- Stops the packing nut of a valve stem from backing off as the lever is worked.
- Datum: stem axis, and the top face of the ring under the lock (17.8 mm outside, 12.2 mm bore).
- Stem: 12 mm with two flats 8 mm apart, over the whole height used here.
- Nut: M12 × 1, 17 mm across flats, 4 mm high, its underside 0.8 mm above the datum.
- The lever's underside is 4.8 mm above the datum.
- Nothing else stands within 16 mm of the axis.
- The nut is set by torque and may stop at any angle. It must be lockable with no more than 15° of correction either way.
- It must be possible to release and reset the nut in service.
- Outdoors and wet; 20,000 a year.

The lock has to turn with the stem, so its hole is keyed: 12.2 mm round and 8.2 mm across flats. Fixed that way, it can hold the nut by a tab bent up against one of the nut's flats.

A hexagon offers a flat every 60°. Two tabs set 90° apart halve that: one or the other faces a flat every 30°, so the nut never has to move more than 15°. One tab is bent and the other stays flat.

The 0.8 mm space calls for thin sheet. Soft 304 is stamped, tumbled and bent by hand tool at assembly. The tabs are 7 mm wide. The bent one leans in at 100°, so that its tip presses on the nut, and ends about 4.2 mm up, under the lever. The flat one reaches 12.7 mm from the axis, inside the free space.

The model, in CadQuery:

```python
"""Nut lock."""

import math
import cadquery as cq

STEM_D = 12
STEM_FLATS = 8
PLAY = 0.1
NUT_AF = 17
LOCK_T, LOCK_D, TAB_W, TAB_H, TAB_R, TAB_ANGLE = 0.8, 16.5, 7, 3.8, 0.6, 100


def keyed_hole():
    """The flat-sided hole that fits the stem."""
    flats = cq.Workplane("XY").rect(2 * STEM_D, STEM_FLATS + 2 * PLAY).extrude(LOCK_T)
    return cq.Workplane("XY").circle(STEM_D / 2 + PLAY).extrude(LOCK_T).intersect(flats)


def tab_path():
    """Middle plane of the nut lock's bent tab, whose tip leans on a flat of the nut."""
    angle = math.radians(TAB_ANGLE)
    corner = NUT_AF / 2 + LOCK_T / 2 * math.sin(angle) - TAB_H * math.cos(angle)
    return [(0, LOCK_T / 2), (corner, LOCK_T / 2), (corner + TAB_H * math.cos(angle), LOCK_T / 2 + TAB_H * math.sin(angle))]


def tab_length():
    path, angle, radius = tab_path(), math.radians(TAB_ANGLE), TAB_R + LOCK_T / 2
    return path[1][0] + TAB_H + radius * (angle - 2 * math.tan(angle / 2))


def bent_tab():
    """Tab along -Y, bent up with the inside radius TAB_R."""
    angle = math.radians(TAB_ANGLE)
    _, (corner, _), (tip_y, tip_z) = tab_path()
    miter = LOCK_T / 2 * math.tan(angle / 2)
    dy, dz = LOCK_T / 2 * math.sin(angle), LOCK_T / 2 * math.cos(angle)
    inside, outside = corner - miter, corner + miter
    return (
        cq.Workplane("YZ")
        .polyline([
            (0, 0),
            (-outside, 0),
            (-(tip_y + dy), tip_z - dz),
            (-(tip_y - dy), tip_z + dz),
            (-inside, LOCK_T),
            (0, LOCK_T),
        ])
        .close()
        .extrude(TAB_W / 2, both=True)
        .edges(cq.selectors.NearestToPointSelector((0, -inside, LOCK_T)))
        .fillet(TAB_R)
        .edges(cq.selectors.NearestToPointSelector((0, -outside, 0)))
        .fillet(TAB_R + LOCK_T)
    )


flat_tab = cq.Workplane("XY").box(tab_length(), TAB_W, LOCK_T, centered=(False, True, False))

result = (
    cq.Workplane("XY")
    .circle(LOCK_D / 2)
    .extrude(LOCK_T)
    .union(flat_tab)
    .union(bent_tab())
    .cut(keyed_hole())
)
```
